Outdoor patrol robot, rounded corner between nose and flank: a cover that also houses a lamp. Measure x outward and y forward from the robot's middle, heights from the ground.

- Carrier wall at x = 228; M5 screws come outward through it at y = 412, heights 120 and 246.
- Corner: 92 mm radius about an upright axis at x 225, y 350.
- Lamp: aims 42° outward of straight ahead, centre 222 high. Its frame is 103.4 × 71.4 mm. Its board, 70 mm from the corner's axis and centred 6 mm outward of the lamp's centre line, has two self-tapping screws 36 mm apart, one above the other, and midway between them a plug on its back with a 4.5 mm lead.
- Hood: above 277, inboard of x = 249. Side cover: ends at y = 319 up to a height of 309; above that it runs on forward over the corner.
- Wheel: 250 mm across, centred at y = 250, 125 high; it must come out sideways.
- Nothing beyond x = 340 or below 75.
- Load: 200 N from a person or a scrape. Sun and rain; 240 a year.

Outer skin, lamp housing and screw bosses have to be one piece, with hollows that face in different directions. A mould would need slides, which 240 a year don't pay for, and a formed sheet can't carry bosses. So it is printed in ASA, upright on supports, then filled, sanded and painted.

The skin is 3.4 mm. A 10 mm flange lies on the carrier, with two 14 mm bosses bored 6 × 10 mm for threaded inserts. At 4 mm this flange would be too weak: 200 N inward on the brow at y = 350 would bend it with 16 N m where it meets the lamp's housing, 80 mm further forward. That would be 31 MPa even if its whole height of 195 mm shared the load, and more round the upper screw, while printed ASA breaks at about 40 MPa, and sooner in hot sun. At 10 mm the same 16 N m give 5 MPa, or 12 if only the 80 mm of height beside the housing carry them.

The lamp sits in a pocket of 104 × 72 mm, which leaves its frame 0.3 mm all round. The 6 mm floor has 2.3 mm pilot holes for the board's screws. Behind the plug is a closed well, 15 mm wide and 11 deep, with an 8 mm hole for a sealing grommet, so that water in the hollow stays off the contacts.

A rounded brow above the lamp stands up to 7 mm outside the corner and takes scrapes before the lens does. The rear edge is cut to an arch of 131 mm radius, which lets the wheel out.

The part in CadQuery (millimetres):

```python
"""Corner cap left. The robot faces -y here, so a y in the brief is -y in this program; x and heights are the same."""

import math
import cadquery as cq

BASE_END = 475  # half the length
BASE_SIDE, SKIN, GAP = 316, 3.4, 2
NOSE_Z = 262
BELT_Z = 277
BROW_TOP = 308
NOSE_R, NOSE_SWEEP = 635, 35  # radius and sweep of the side profile over the nose
CROWN_R, CREASE_X, SEAM_X, SHOULDER_R = 1000, 227, 249, 92
CORNER_X, CORNER_Y = BASE_SIDE + 1 - SHOULDER_R, BASE_END - 125
CORNER_SEAM_Y, ARCH_R, ARCH_Y = 320, 131, 247  # a wheel comes out through its arch, standing or hanging, with all covers on
LAMP_ANGLE, LAMP_Z, LAMP_W, LAMP_H, LAMP_FLOOR = 42, 222, 104, 72, 70
LAMP_BOARD_U, LAMP_SCREW, PLUG_POCKET = 6, 18, 11
FASCIA_Z = 80
CARRIER_X = CREASE_X + 1
CORNER_SCREWS = [(-412, 120), (-412, 246)]  # y, z
WHEEL_D = 250
AXLE_Z = WHEEL_D / 2
WALL = 3


def block(x, y, z):
    """A box over three ranges."""
    (x0, x1), (y0, y1), (z0, z1) = x, y, z
    return cq.Workplane("XY", origin=(x0, y0, z0)).box(x1 - x0, y1 - y0, z1 - z0, centered=False)


def crown_y(x):
    return CROWN_R - BASE_END - math.sqrt(CROWN_R**2 - x * x)


def shoulder_y(x):
    return -CORNER_Y - math.sqrt(SHOULDER_R**2 - (x - CORNER_X) ** 2)


def base_section(inset=0):
    """Plan of the nose: crown, crease, margin of the hood, shoulder and flank."""
    middle_x = (SEAM_X + BASE_SIDE) / 2
    section = (
        cq.Workplane("XY", origin=(0, 0, NOSE_Z))
        .moveTo(0, -BASE_END)
        .threePointArc((CREASE_X / 2, crown_y(CREASE_X / 2)), (CREASE_X, crown_y(CREASE_X)))
        .lineTo(SEAM_X, shoulder_y(SEAM_X))
        .threePointArc((middle_x, shoulder_y(middle_x)), (BASE_SIDE, shoulder_y(BASE_SIDE)))
        .lineTo(BASE_SIDE, -CORNER_Y + 60)
        .lineTo(0, -CORNER_Y + 60)
        .close()
    )
    return section.offset2D(-inset, "intersection") if inset else section


def base_body(inset=0):
    """The left front of the base, or the room that lies inset inside it."""
    axis_y = NOSE_R - BASE_END
    upright = base_section(inset).extrude(-NOSE_Z)
    nose = base_section(inset).revolve(NOSE_SWEEP, (0, axis_y), (-1, axis_y))
    return upright.union(nose)


def wheel_arch():
    return (
        cq.Workplane("YZ", origin=(SEAM_X, 0, 0))
        .moveTo(-ARCH_Y - ARCH_R, 0)
        .lineTo(-ARCH_Y - ARCH_R, AXLE_Z)
        .threePointArc((-ARCH_Y, AXLE_Z + ARCH_R), (-ARCH_Y + ARCH_R, AXLE_Z))
        .lineTo(-ARCH_Y + ARCH_R, 0)
        .close()
        .extrude(100)
    )


def lamp_plane(offset):
    """Workplane across the lamp, facing out of the corner."""
    a = math.radians(LAMP_ANGLE)
    plane = cq.Plane(
        origin=(CORNER_X, -CORNER_Y, LAMP_Z),
        xDir=(math.cos(a), math.sin(a), 0),
        normal=(math.sin(a), -math.cos(a), 0),
    )
    return cq.Workplane(plane).workplane(offset=offset)


def lamp_pocket(offset, width, height, radius):
    outline = cq.Sketch().rect(width, height).vertices().fillet(radius)
    return lamp_plane(offset).placeSketch(outline).extrude(40)


def lamp_rods(d, points, depth):
    """Rods from the lamp's floor into the corner."""
    return lamp_plane(LAMP_FLOOR).pushPoints(points).circle(d / 2).extrude(-depth)


def corner_rods(d, length):
    return cq.Workplane("YZ", origin=(CARRIER_X, 0, 0)).pushPoints(CORNER_SCREWS).circle(d / 2).extrude(length)


LAMP_PLUG, *LAMP_SCREWS = [(LAMP_BOARD_U, k * LAMP_SCREW) for k in (0, 1, -1)]


def brow():
    """The bead over a lamp, which grows out of the corner toward the side."""
    return (
        cq.Workplane("XZ", origin=(CORNER_X + 7, -CORNER_Y, BROW_TOP - 24))
        .moveTo(-SHOULDER_R + 10, 23)
        .threePointArc((-SHOULDER_R, 0), (-SHOULDER_R + 10, -23))
        .close()
        .revolve(360, (0, 0), (0, 1))
        .intersect(block((SEAM_X + 6, 330), (-500, -CORNER_SEAM_Y), (0, 400)))
    )


def make_corner_cap():
    return (
        brow()
        .union(base_body())
        .intersect(block((CARRIER_X, 330), (crown_y(CARRIER_X) + 1.2, -CORNER_SEAM_Y), (FASCIA_Z, BROW_TOP)))
        .cut(corner_room())
        .cut(block((0, SEAM_X + GAP), (-500, 500), (BELT_Z - GAP, 400)))
        .cut(wheel_arch())
        .cut(
            cq.Workplane("XY")
            .box(700, 6, 6)
            .rotate((0, 0, 0), (1, 0, 0), 45)
            .translate((0, -CORNER_SEAM_Y, BROW_TOP))
        )
        .cut(lamp_pocket(LAMP_FLOOR, LAMP_W, LAMP_H, 6))
        .cut(lamp_rods(15, [LAMP_PLUG], PLUG_POCKET))  # closed pocket for the board's plug, with a hole for its grommet
        .cut(lamp_rods(8, [LAMP_PLUG], PLUG_POCKET + WALL))
        .cut(lamp_rods(2.3, LAMP_SCREWS, 9))
        .cut(corner_rods(6, 10))
    )


def corner_room():
    """The hollow of a corner cap, less its flange, its bosses and the lamp's pocket."""
    return (
        base_body(SKIN)
        .cut(block((CARRIER_X - 1, CARRIER_X + 10), (-500, CORNER_SCREWS[0][0] + 8), (-400, 400)))  # the flange, thick enough for a push on the brow
        .cut(corner_rods(14, 12))
        .cut(lamp_pocket(LAMP_FLOOR - 6, LAMP_W + 8, LAMP_H + 8, 10))
        .cut(lamp_rods(21, [LAMP_PLUG], PLUG_POCKET + WALL))
        .cut(lamp_rods(8, LAMP_SCREWS, 11))
    )


result = make_corner_cap()
```
